This part mounts a 39.5 kg servo motor on its machine and carries the front bearing. Distances run rearward from the flange face.
- Machine: spigot 180 js6, 4 mm high; four 14 mm holes on a 215 mm circle at 45 degrees, for M12 bolts with 24 mm washers, fitted from behind.
- Motor housing: 192 mm square with 22 mm corner cuts, joint at 71 mm, bore 180 H7 and 9 deep, sealed by a 177 x 2 O-ring. Its M8 threads lie on the bolt axes; a 4 mm dowel stands at radius 97, 225 degrees.
- Bearing 80 x 18 from 21 mm; a cap behind it is pulled by four M5 screws on a 90 mm circle, with 9 x 1 mm sealing rings under their heads.
- Shaft seal 62 x 7 from 10 mm; a 63 mm ring spins in front of it.
- Winding heads begin at 42 mm, between radii 59 and 80.
- M8 lifting eye on top, at 15.5 mm, 40 to the side.
- Loads: 1,950 N across the bearing, 140 N m. Coolant splash. 2,000 a year.

Flange, bearing seat and housing register must share one axis, so one piece carries all three. At 2,000 a year I cast it in A356 in a gravity die, which copes with the thick hub and corners, and turn the fits.

The M12 bolts need room behind the flange. Four side slides form corner pockets whose floors lie 95 mm from the axis, 12.5 from each bolt. A disc cutter then sinks a level seat 10.5 mm behind the face, which takes away the pocket's R4 blend under the washer.

The M8 housing screws share the bolt axes. The 14 mm holes therefore run on into the rear ears and form the screw heads' seats, with 9.2 mm of metal beneath. A key reaches them through the flange.

An 8 mm web with eight ribs carries the hub, which is 12 mm thick round the bearing. The hub ends at 40.7 mm, past the bearing's rear face at 39, so that the cap can enter the bore and press on the outer ring.

CAD program (CadQuery, mm):

```python
"""Front shield."""

from math import cos, radians, sin, sqrt, tan
import cadquery as cq

FRAME = 192
HALF = FRAME / 2
CORNER = 22
EDGE_R, SEAM = 1.5, 0.6
BREAK = 0.4  # on the other cut edges that a hand meets
HOUSING_AT = 71
LEAD_IN = 0.5
CAST_DRAFT = 2
REGISTER_D, REGISTER_L, REGISTER_PLAY = 180, 8.5, 0.03
O_RING_D = 177
GROOVE_W = 2.7
GROOVE_FROM = 2
ROOM_R = 85.5  # round the winding heads
DOWEL_L = 12
DOWEL_R = 97
DOWEL_ANGLE = 225
DOWEL_HOLE = 4.3
PITCH = {3: 0.5, 4: 0.7, 5: 0.8, 8: 1.25, 12: 1.75}
CLEARANCE = {3: 3.4, 4: 4.5, 5: 5.5, 8: 9}
DRILL_POINT = 140
EYE_TAP = (8, 15, 17.5)
SPIGOT_D, SPIGOT_H = 180, 4
BOLT_CIRCLE, BOLT_HOLE = 215, 14
FLANGE_T, EAR_T, EAR_SPOT = 11, 10, 0.8
POCKET_FLOOR, POCKET_R, POCKET_DRAFT = 95, 4, 3
BOLT_SEAT_AT, BOLT_SEAT_R = 10.5, 12.3  # square seats behind the flange for M12 washers ISO 7089
SEAT_CUTTER_D, SEAT_CUTTER_W, SEAT_RUN_OUT = 80, 6, 4
DISH_R, DISH_FLOOR_R, DISH_AT = 86, 84, 10
PLATEAU_R, PLATEAU_AT = 54, 7.5
EJECTOR_R, EJECTOR_D, EJECTOR_DEPTH = 47, 9, 0.2
NOSE_R, NOSE_AT = 39.5, 6.5
RECESS_D = 65
HUB_CIRCLE, HUB_SEAT_D, HUB_SEAT_AT = 90, 9.5, 10.5
WEB_T, HUB_R = 8, 52
RIBS, RIB_T, RIB_H = 8, 6, 14
EYE_AT = 15.5
EYE_SIDE = 40
EYE_COLLAR = 20
FRONT_BEARING, FRONT_BEARING_AT = (40, 80, 18), 21  # 6208: bore, outside, width
SEAL, SEAL_AT = (45, 62, 7), 10  # DIN 3760
CAP_AT = FRONT_BEARING_AT + FRONT_BEARING[2]
CAP_PILOT = 2
CAP_GAP = 0.3
HUB_END = CAP_AT + CAP_PILOT - CAP_GAP
CORE_DRAFT = 3


def slope(angle):
    return tan(radians(angle))


def polar(radius, angle):
    return radius * cos(radians(angle)), radius * sin(radians(angle))


def octagon(height):
    """The frame's outline as an upright prism, with its corners rounded."""
    return (
        cq.Workplane("XY")
        .box(FRAME, FRAME, height, centered=(True, True, False))
        .edges("|Z").chamfer(CORNER)
        .edges("|Z").fillet(EDGE_R)
    )


def on_axis(points):
    """The section that lies between the points and the axis, revolved; corners are rounded that have a radius."""
    corners = [(0, points[0][1]), *[p[:2] for p in points], (0, points[-1][1])]
    sketch = cq.Sketch().polygon([*corners, corners[0]])
    for x, y, radius in (p for p in points if len(p) > 2):
        sketch = sketch.vertices(cq.selectors.NearestToPointSelector((x, y, 0))).fillet(radius).reset()
    return cq.Workplane("XZ").placeSketch(sketch).revolve()


def drill_tip(d):
    return d / 2 / slope(DRILL_POINT / 2)


def circles(shape, z, radius):
    """The round edges of one radius at one height."""
    return shape.edges("%CIRCLE").filter(
        lambda edge: abs(edge.Center().z - z) < 0.01 and abs(edge.radius() - radius) < 0.01
    )


CORNER_SCREWS = [polar(BOLT_CIRCLE / 2, 45 + 90 * k) for k in range(4)]
HUB_SCREWS = [polar(HUB_CIRCLE / 2, 45 + 90 * k) for k in range(4)]
DOWEL = polar(DOWEL_R, DOWEL_ANGLE)


def register(face, way):
    """The section of the register that enters the housing, from its tip to its root, with the O-ring's groove."""
    r, groove_r = (REGISTER_D - REGISTER_PLAY) / 2, O_RING_D / 2
    steps = [(r - LEAD_IN, REGISTER_L), (r, REGISTER_L - LEAD_IN), (r, GROOVE_FROM + GROOVE_W),
             (groove_r, GROOVE_FROM + GROOVE_W), (groove_r, GROOVE_FROM), (r, GROOVE_FROM), (r, 0)]
    return [(radius, face + way * z) for radius, z in steps]


SPIGOT = [(SPIGOT_D / 2 - LEAD_IN, -SPIGOT_H), (SPIGOT_D / 2, LEAD_IN - SPIGOT_H), (SPIGOT_D / 2, 0)]
SEAL_END = SEAL_AT + SEAL[2]
THROAT_R, RELIEF_R, RELIEF_AT = 28, 36, FRONT_BEARING_AT - 1.5
SEAL_SEAT = [(RECESS_D / 2 + BREAK, NOSE_AT), (RECESS_D / 2, NOSE_AT + BREAK), (RECESS_D / 2, SEAL_AT), (SEAL[1] / 2 + LEAD_IN, SEAL_AT),
             (SEAL[1] / 2, SEAL_AT + 1), (SEAL[1] / 2, SEAL_END), (THROAT_R, SEAL_END)]
FRONT_SEAT = [(FRONT_BEARING[1] / 2 + LEAD_IN, HUB_END), (FRONT_BEARING[1] / 2, HUB_END - LEAD_IN),
              (FRONT_BEARING[1] / 2, FRONT_BEARING_AT), (RELIEF_R, FRONT_BEARING_AT), (RELIEF_R, RELIEF_AT), (THROAT_R, RELIEF_AT)]
SEAT_CUTTER_R = (BOLT_CIRCLE + SEAT_CUTTER_D) / 2 - BOLT_SEAT_R
WEB_AT, FRONT_END, EAR_AT = DISH_AT + WEB_T, HOUSING_AT + REGISTER_L, HOUSING_AT - EAR_T
DISH = [(DISH_R, -SPIGOT_H), (DISH_FLOOR_R, DISH_AT, 3), (PLATEAU_R + 3, DISH_AT, 3), (PLATEAU_R, PLATEAU_AT, 2),
        (NOSE_R + 0.3, PLATEAU_AT), (NOSE_R, NOSE_AT)]
FRONT_ROOM = [(HUB_R, HUB_END), (HUB_R + (HUB_END - WEB_AT) * slope(CAST_DRAFT), WEB_AT, 4),
              (ROOM_R - (FRONT_END - WEB_AT) * slope(CAST_DRAFT), WEB_AT, 5), (ROOM_R, FRONT_END)]


def front_shield_body(rims, hollow):
    """The shield without its holes: rims is the section of spigot and register, hollow that of dish, hub and room."""
    corner = (FRAME - CORNER) / sqrt(2)
    lean, beyond = (corner - POCKET_FLOOR) * slope(POCKET_DRAFT), 2 * corner - POCKET_FLOOR
    pocket = (
        cq.Workplane("XZ")
        .polyline([(POCKET_FLOOR, FLANGE_T + lean), (beyond, FLANGE_T - lean),
                   (beyond, EAR_AT + lean), (POCKET_FLOOR, EAR_AT - lean)])
        .close()
        .extrude(HALF / 2, both=True)
        .edges("|Y").edges("<X").fillet(POCKET_R)
    )
    body = octagon(HOUSING_AT).faces("|Z").edges().chamfer(SEAM)
    for k in range(4):
        body = body.cut(pocket.rotate((0, 0, 0), (0, 0, 1), 45 + 90 * k))
    eye_boss = (  # boss of the eye bolt
        cq.Workplane("XY", origin=(EYE_SIDE, HALF, EYE_AT))
        .polyline([(0, 0), (EYE_COLLAR / 2, 0), (EYE_COLLAR / 2 + 1, -16), (0, -16)])
        .close()
        .revolve()
    )
    body = body.union(eye_boss).union(on_axis(rims)).cut(on_axis(hollow))
    ejector_marks = (  # marks of the ejector pins
        cq.Workplane("XY", origin=(0, 0, PLATEAU_AT))
        .polarArray(EJECTOR_R, 0, 360, 4)
        .circle(EJECTOR_D / 2)
        .extrude(EJECTOR_DEPTH)
    )
    ribs = (
        cq.Workplane("XY", origin=(0, 0, WEB_AT - 1))
        .polarArray((HUB_R + ROOM_R) / 2 - 1, 180 / RIBS, 360, RIBS)
        .rect(ROOM_R - HUB_R + 4, RIB_T)
        .extrude(RIB_H, taper=CORE_DRAFT)
    )
    return body.cut(ejector_marks).union(ribs)


def seat_discs(z, radius, height):
    return (
        cq.Workplane("XY", origin=(0, 0, z))
        .polarArray(SEAT_CUTTER_R, 45, 360, 4)
        .circle(radius)
        .extrude(height)
    )


def seat_breaks():
    """What comes off the outer edges of the four bolt seats; it ends short of each seat's wall."""
    discs = seat_discs(BOLT_SEAT_AT - BREAK, SEAT_CUTTER_D / 2 - SEAT_RUN_OUT, BREAK)
    return discs.cut(octagon(BOLT_SEAT_AT).faces(">Z").edges().chamfer(BREAK))


shield = front_shield_body(SPIGOT + register(HOUSING_AT, 1)[::-1], DISH + SEAL_SEAT + FRONT_SEAT[::-1] + FRONT_ROOM)
shield = circles(shield, -SPIGOT_H, DISH_R).add(circles(shield, NOSE_AT, NOSE_R)).chamfer(BREAK)

# the mounting holes run on as spot faces
shield = (
    shield.copyWorkplane(cq.Workplane("YX"))
    .pushPoints(CORNER_SCREWS)
    .cboreHole(CLEARANCE[8], BOLT_HOLE, EAR_AT + EAR_SPOT, HOUSING_AT)
)
shield = circles(shield, 0, BOLT_HOLE / 2).chamfer(LEAD_IN)

# a disc cutter sinks the bolts' seats in place of back spot faces
shield = shield.cut(seat_discs(BOLT_SEAT_AT, SEAT_CUTTER_D / 2, SEAT_CUTTER_W))
shield = circles(shield, BOLT_SEAT_AT, BOLT_HOLE / 2).chamfer(BREAK)
shield = shield.cut(seat_breaks())

shield = (
    shield.copyWorkplane(cq.Workplane("YX", origin=(0, 0, PLATEAU_AT)))
    .pushPoints(HUB_SCREWS)
    .cboreHole(CLEARANCE[5], HUB_SEAT_D, HUB_SEAT_AT - PLATEAU_AT, HUB_END)
)

size, tapped, drilled = EYE_TAP
core = size - PITCH[size]
eye_hole = (
    cq.Workplane("XY", origin=(EYE_SIDE, HALF, EYE_AT))
    .polyline([(0, 0), (size / 2, 0), (size / 2, -tapped), (core / 2, -tapped),
               (core / 2, -drilled), (0, -drilled - drill_tip(core))])
    .close()
    .revolve()
)
dowel_hole = (
    cq.Workplane("XZ", origin=(*DOWEL, HOUSING_AT))
    .polyline([(0, 0), (DOWEL_HOLE / 2, 0), (DOWEL_HOLE / 2, -DOWEL_L / 2),
               (0, -DOWEL_L / 2 - drill_tip(DOWEL_HOLE))])
    .close()
    .revolve()
)

result = shield.cut(eye_hole).cut(dowel_hole)
```
